In a right-angle gear motor, the worm drives a bronze wheel of 30 teeth, module 2.5, at 30:1, with 50 mm between the axes; the wheel gives 80 N m and pushes back along the worm with 2,120 N, either way. From the wheel's axis, a 20 x 47 x 14 mm bearing starts at 36 mm on the tail side and a 30 x 55 x 13 mm one at 40 mm on the nose side, with a 30 mm lip seal beyond it. A motor shaft, 19 x 40 mm with a 6 mm key, plugs into the nose at about 1,370 rpm and reaches from its shoulder at 80 mm to 40 mm. The worm runs in oil, must enter a 49 mm tunnel 6 mm off centre at assembly, and is needed 4,000 times a year.

With 30 teeth, 30:1 means a single thread. It has a lead of 7.9 mm, is 29.6 mm across and 40 mm long, and its root is 18.6 mm. Necks of 18 mm at both ends let the threading tool run out.

The flanks slide on bronze, so they must be hard. The worm is turned and threaded in tempered 31CrMoV9, then nitrided. Without a quench the thread keeps its shape, and polishing is enough. Only the journals and socket are ground.

The 30 mm nose also holds the motor's socket, with 2.3 mm of steel left outside the keyway's corners. The socket ends 5 mm past the motor shaft, in a 26 mm relief where the slotting tool runs out. That relief lies under the 36 mm collar, which leaves 5 mm of wall round it and gives the bearing its shoulder. With 18 + 6 = 24 mm of radius, the collar still passes the tunnel.

CAD program (build123d, mm):

```python
"""Worm."""

from math import cos, pi, radians, tan
from build123d import *

CUT = Mode.SUBTRACT
DRAFT = 1.5
K5 = 0.01
PLAY = 0.04
LEAD_IN, LEAD_ANGLE = 0.6, 30  # cone at the socket's mouth, by which the motor shaft enters
B6006 = (30, 55, 13)
B6204 = (20, 47, 14)
DRIVE_KEY = (6, 6, 28, 3.5)
KEYWAY = {8: 3.3, 6: 2.8, 5: 2.3}  # DIN 6885: depth in the hub
CENTRES = 50
TAIL_BEARING, NOSE_BEARING = -36, 40  # the worm's shoulders
WORM_TAIL = TAIL_BEARING - B6204[2]
MODULE = 2.5
TEETH = 30
HELIX = 5.8
FLANK = 20
WHEEL_R = MODULE * TEETH / cos(radians(HELIX)) / 2
LEAD = 2 * pi * WHEEL_R / TEETH
WORM_TIP, WORM_ROOT = CENTRES - WHEEL_R + MODULE, CENTRES - WHEEL_R - 1.2 * MODULE
WORM_GAP, WORM_L, WORM_NECK, WORM_NECK_END, WORM_END = 1.8, 40, 18, 32, 77
SOCKET_DEPTH = 42
SOCKET_KEYWAY = 39
SOCKET_RELIEF = 26
SHAFT_D = 19
SOCKET_D = SHAFT_D + PLAY


def lean(depth, angle=DRAFT):
    return depth * tan(radians(angle))


def stepped(start, *lands, edge=0.5, eased=()):
    """Outline (radius, height) of a shaft from its lands (diameter, end), with both ends chamfered and a lead-in at each eased shoulder."""
    points = []
    for diameter, end in lands:
        points += [(diameter / 2, start), (diameter / 2, end)]
        start = end
    for z in eased:
        k = [height for _, height in points].index(z)
        way = 1 if points[k + 1] > points[k] else -1
        (low, _), (high, _) = sorted(points[k:k + 2])
        foot = max(low, high - LEAD_IN)
        points[k:k + 2] = sorted({(low, z), (foot, z), (high, z + way * lean(high - foot, 90 - LEAD_ANGLE))})[::way]
    (r0, z0), (r1, z1) = points[0], points[-1]
    return [(r0 - edge, z0), (r0, z0 + edge), *points[1:-1], (r1, z1 - edge), (r1 - edge, z1)]


def solid(outline):
    return [(0, outline[0][1]), *outline, (0, outline[-1][1])]


def turned(points, mode=Mode.ADD, plane=Plane.XZ):
    """Revolves a half section (radius, height) about the plane's upright axis."""
    with BuildSketch(plane) as section:
        Polygon(*points, align=None)
    revolve(section.sketch, Axis(plane.origin, plane.y_dir), mode=mode)


def ring(bore, outside, z0, z1, mode=Mode.ADD, plane=Plane.XZ):
    turned([(bore / 2, z0), (outside / 2, z0), (outside / 2, z1), (bore / 2, z1)], mode, plane)


def lead_in(bore, z, way, plane=Plane.XZ):
    """Eases the mouth of a bore that runs from z upward (1) or downward (-1)."""
    turned(solid([(bore / 2 + LEAD_IN, z), (bore / 2 - LEAD_IN, z + way * lean(2 * LEAD_IN, 90 - LEAD_ANGLE))]), CUT, plane)


def keyway(bore, width, z0, z1):
    with Locations((0, 0, z0)):
        Box(bore / 2 + KEYWAY[width], width, z1 - z0, align=(Align.MIN, Align.CENTER, Align.MIN), mode=CUT)


def worm_outline():
    neck, end = WORM_NECK / 2, WORM_L / 2
    tail = stepped(WORM_TAIL, (B6204[0] + K5, TAIL_BEARING), (26, -WORM_NECK_END))
    nose = stepped(WORM_NECK_END, (36, NOSE_BEARING), (B6006[0] + K5, WORM_END), edge=1)
    return [*tail, (neck, 3.5 - WORM_NECK_END), (neck, -end), (WORM_TIP, 6 - end), (WORM_TIP, end - 6), (neck, end), (neck, WORM_NECK_END - 3), *nose]


start, over = -3.25 * LEAD, WORM_TIP + 0.5
wide = WORM_GAP / 2 + lean(over - WORM_ROOT, FLANK)
with BuildPart() as groove:
    with BuildLine():
        Helix(LEAD, LEAD, WORM_ROOT)
    with BuildSketch(Plane.XZ):
        Polygon((WORM_ROOT, -WORM_GAP / 2), (over, -wide), (over, wide), (WORM_ROOT, WORM_GAP / 2), align=None)
    sweep(is_frenet=True)
with BuildPart() as worm:
    turned(solid(worm_outline()), plane=Plane.YZ)
    for k in range(6):
        add(Pos(0, 0, start + k * LEAD) * groove.part, mode=CUT)
    ring(0, SOCKET_D, WORM_END - SOCKET_DEPTH, WORM_END, CUT)  # socket for the IEC 80 shaft
    ring(0, SOCKET_RELIEF, WORM_END - SOCKET_DEPTH, WORM_END - SOCKET_KEYWAY, CUT)  # the slotting tool runs out here
    lead_in(SOCKET_D, WORM_END, -1)
    keyway(SOCKET_D, DRIVE_KEY[0], WORM_END - SOCKET_KEYWAY, WORM_END)

result = worm.part
```
